This is the open-topped body of a 2 kg plug-in rectifier, pushed blind into a bay 107.4 mm wide and 42 mm high.

Datum: middle of the rear lower edge; x across, y forward, z up. 4,000 a year.
- Board, 100 x 228 mm, underside at z 4, on M3 standoffs at (±45, 8), (−23, 102), (45, 102), (−46.5, 163.5), (−16, 224.5), (45, 212); one more M3 from below at (31, 153).
- Lid: M3 through both sides at y 14, 116, 196.5, z 35.
- Front moulding seats at y 262: M3 at x 45, z 32, and through the left side at y 255, z 14.75 and 26.75.
- Latch claws, 1.5 mm thick, pass the left side at y 230 to 238, z 4.75 and 36.75.
- The open handle's lower cheek, z 5.8 to 7.3, must stop at x −29, y 239, with 42 N sideways.
- Screw heads flush outside.

One folded channel gives floor and both walls: 1 mm galvanised steel, 106.5 mm wide, 41.5 mm high and 262 mm long, about 0.4 kg. That leaves 0.9 mm of play across the bay. It is turret-punched and bent, so 4,000 a year need no dedicated die.

Because the case goes in blind, the rear ends of both walls turn in by 1.8 mm over their last 6 mm, twice the play, and find the bay by themselves.

The front moulding's single screw at x 45 needs a thread facing forward, so the right wall ends in a flange with a drawn M3 collar. On the left the moulding is bolted through the wall itself. All outside screws are countersunk.

The handle's stop is a tab lanced up from the floor, 12 mm long and set edge-on to the cheek. 42 N at 5.5 mm above the floor bends it with only 10 N/mm²; turned flat to the load it would see twelve times that. Two windows, 2.5 mm high, let the claws through.

The part in build123d (millimetres):

```python
"""Rectifier case."""

from build123d import *

WEST = (-1, 0, 0)
REAR = (0, -1, 0)
UP = (0, 0, 1)
DOWN = (0, 0, -1)
SIDES = (1, -1)
SHEET, BEND_R, RELIEF = 1, 1, 1
CORNER = BEND_R + SHEET
COLLAR_H = 1  # all that 1 mm sheet gives: about four turns of M3, which strip at about twice the screw's preload
CLEAR = {2.2: 2.4, 2.5: 2.7, 3: 3.3, 4: 4.3, 5: 5.5}
FLAT_HEAD = {3: 4.6, 4: 6.6}
STANDOFF_D = 4.2
LEAD_IN, LEAD_IN_L = 1.8, 6  # rear ends of a plug-in unit's walls
HEIGHT = 44
TAB_L = 11
SLOT_PLAY = 0.3
RECT_W = 106.5
RECT_H = 41.5
CASE_L = 262
LID_SCREW_Z = 35
LID_TAB_Y = (14, 116, 196.5)  # the last lies midway between two bulk capacitors
RECT_STANDOFFS = [(-45, 8), (45, 8), (-23, 102), (45, 102), (-46.5, 163.5), (-16, 224.5), (45, 212)]
RECT_FEET = [(31, 153)]
CASE_FLANGE_X, CASE_FLANGE_Z, BEZEL_SCREW = 40, (22, 40), (45, 32)
TONGUE_SCREWS = [(255, RECT_H / 2 - s * 6) for s in SIDES]  # y and z; the lower first, while a spanner still reaches its nut
HANDLE_Z = (5.8, 35.7)
PIVOT = (-48, 267)
HANDLE_SWING = 30
CLAW_Y = (230, 238)
TAIL_X = (-51, -44)
LATCH_T = 1.5
LATCH_PLAY = 0.3
CLAW_Z = [z - s * (LATCH_PLAY + LATCH_T / 2) for z, s in zip(HANDLE_Z, SIDES)]
STOP_W, STOP_H, CHEEK_CORNER = 12, 7, Vector(TAIL_X[1], 236)
HANDLE_STOP = Pos(Vector(PIVOT) + (CHEEK_CORNER - PIVOT).rotate(Axis.Z, HANDLE_SWING) + (STOP_W / 2, 0))


def span(middle, size):
    return middle - size / 2, middle + size / 2


def facing(y):
    """A sketch plane at y with x across and z up; it extrudes toward the rear."""
    return Plane.XZ.offset(-y)


def seat(at, way=UP):
    """The place of a round piece whose own z points along way."""
    return Plane(origin=at, z_dir=way).location


def block(xs, ys, zs, mode=Mode.ADD):
    with Locations(tuple(min(pair) for pair in (xs, ys, zs))):
        Box(*(abs(b - a) for a, b in (xs, ys, zs)), align=Align.MIN, mode=mode)


def pocket(xs, ys, zs):
    block(xs, ys, zs, Mode.SUBTRACT)


def rod(points, way, d, length, mode=Mode.ADD):
    with Locations(*(seat(at, way) for at in points)):
        Cylinder(d / 2, length, align=(Align.CENTER, Align.CENTER, Align.MIN), mode=mode)


def bore(points, way, d, length):
    rod(points, way, d, length, Mode.SUBTRACT)


def collars(points, way, d, t=SHEET, high=COLLAR_H):
    """Drawn and tapped collars; the points lie on the face where the screw enters."""
    rod(points, way, d + t, t + high)
    bore(points, way, d, t + high)


def countersinks(points, out, d, t=SHEET):
    with Locations(*(seat(at, out) for at in points)):
        CounterSinkHole(CLEAR[d] / 2, FLAT_HEAD[d] / 2, t, 90)


def folded(points, t=SHEET, r=BEND_R):
    """The section of sheet whose middle runs through points, with bends of inside radius r."""
    with BuildSketch() as section:
        with BuildLine():
            FilletPolyline(*points, radius=r + t / 2)
        trace(line_width=t)
    return section.sketch


def lead_in(x, y, zs, inward):
    """Turns in the rear end, at y, of the wall whose middle lies at x."""
    root = y + LEAD_IN_L
    pocket(span(x, 2 * (CORNER + RELIEF) - SHEET), (y, root + RELIEF), (0, HEIGHT))
    ramp = folded([(x, root + RELIEF), (x, root), (x + inward * LEAD_IN, y + SLOT_PLAY)])
    extrude(Plane.XY.offset(zs[0]) * ramp, zs[1] - zs[0], UP)


def handle_stop(z, t, rise):
    """A tab lanced from the sheet whose middle is at z; a cheek of the open handle meets its edge."""
    with Locations(HANDLE_STOP):
        pocket(span(0, STOP_W), span(0, STOP_H), span(z, t))
        block(span(0, STOP_W), span(-STOP_H / 2, t), (z - rise * t / 2, z + rise * STOP_H))


skin, half = SHEET / 2, RECT_W / 2
wall, notch, (low, high) = half - skin, CORNER + RELIEF, CASE_FLANGE_Z
with BuildPart() as case:
    extrude(facing(CASE_L) * folded([(-wall, RECT_H), (-wall, skin), (wall, skin), (wall, RECT_H)]), CASE_L, REAR)
    pocket(span(wall, SHEET), (CASE_L - notch, CASE_L), (low - RELIEF, RECT_H))
    pocket(span(half, 2 * notch), (CASE_L - notch, CASE_L), (0, notch))
    flange = folded([(wall, CASE_L - TAB_L), (wall, CASE_L - skin), (CASE_FLANGE_X, CASE_L - skin)])
    extrude(Plane.XY.offset(low) * flange, high - low, UP)
    collars([(BEZEL_SCREW[0], CASE_L, BEZEL_SCREW[1])], REAR, 3)
    for s in SIDES:
        lead_in(s * wall, 0, (notch, RECT_H), -s)
        countersinks([(s * half, y, LID_SCREW_Z) for y in LID_TAB_Y], (s, 0, 0), 3)
    countersinks([(-half, *at) for at in TONGUE_SCREWS], WEST, 3)
    for z in CLAW_Z:
        pocket(span(-wall, SHEET), (CLAW_Y[0], CLAW_Y[1] + 1), span(z, LATCH_T + 1))
    bore(RECT_STANDOFFS, UP, STANDOFF_D, SHEET)
    countersinks(RECT_FEET, DOWN, 3)
    handle_stop(SHEET / 2, SHEET, 1)

result = case.part
```
